Every one of 2,000 outdoor cabinets a year needs an earth connection through its 1.21 mm mild steel bottom panel, from the site's M6 ring lug outside to an M6 ring lug inside, without letting water in (IP66). Measured from the panel's inner face, the outer face is at -1.21 mm and carries about 0.08 mm of powder; inside, a 1.6 mm washer, a 0.8 mm lug and a 7 mm high M6 lock nut have to be held, with the nearest wall about 19 mm from the axis. The outside connection stays in the rain for the cabinet's whole life.

The current has to cross the panel while water doesn't, so one solid piece is welded into it, with a blind M6 thread outside and an M6 stud inside. Stainless steel 304 welds to the panel and needs no coat on its contact faces. The part is round, so it is turned from bar in two set-ups.

An 8.4 mm pilot passes through the panel and stands 0.5 mm proud, well above the powder. The boss is welded in before the cabinet is coated, so its outer face and thread, and its inner end face and stud, are masked for the coating; both connections then meet bare metal. The 12 mm body behind it forms a shoulder against the panel.

The outer thread is 9 mm deep and its drill point ends 13 mm from the face. With a 14 mm body, 2.7 mm of solid metal remains behind it.

The stud is 13 mm long. Washer, lug and nut take 9.4 mm, which leaves 3.6 mm of thread showing. Its 4.6 mm thread relief is 1.6 mm long and so lies within the washer.

The model, in CadQuery:

```python
"""Earth boss."""

from math import radians, tan
import cadquery as cq

SHEET = 1.21  # thickness of the bottom panel
BOSS_PILOT = 8.4
BOSS_PROUD = 0.5
EARTH_THREAD = 6
BOSS_D, BOSS_LONG, BOSS_STUD, BOSS_NECK, BOSS_RELIEF = 12, 14, 13, 4.6, 1.6
BOSS_TAPPED, BOSS_DRILLED = 9, 11.5  # blind, so that the cabinet stays sealed
BOSS_FACE = -SHEET - BOSS_PROUD


def tapped_hole(thread, tapped, drilled):
    """A blind hole of 1 mm pitch, from z = 0 upward."""
    core = (thread - 1) / 2
    return (
        cq.Workplane("XZ")
        .polyline([(0, 0), (thread / 2, 0), (thread / 2, tapped), (core, tapped), (core, drilled), (0, drilled + core / tan(radians(59)))])
        .close()
        .revolve(360, (0, 0), (0, 1))
    )


# A thread outside; behind the panel a body and a stud
boss = (
    cq.Workplane("XY", origin=(0, 0, BOSS_FACE))
    .circle(BOSS_PILOT / 2).extrude(-BOSS_FACE)
    .faces(">Z").workplane().circle(BOSS_D / 2).extrude(BOSS_LONG)
    .faces(">Z").workplane().circle(BOSS_NECK / 2).extrude(BOSS_RELIEF)
    .faces(">Z").workplane().circle(EARTH_THREAD / 2).extrude(BOSS_STUD - BOSS_RELIEF)
    .faces(">Z").edges().chamfer((EARTH_THREAD - BOSS_NECK) / 2)
    .cut(tapped_hole(EARTH_THREAD, BOSS_TAPPED, BOSS_DRILLED).translate((0, 0, BOSS_FACE)))
)

result = boss
```
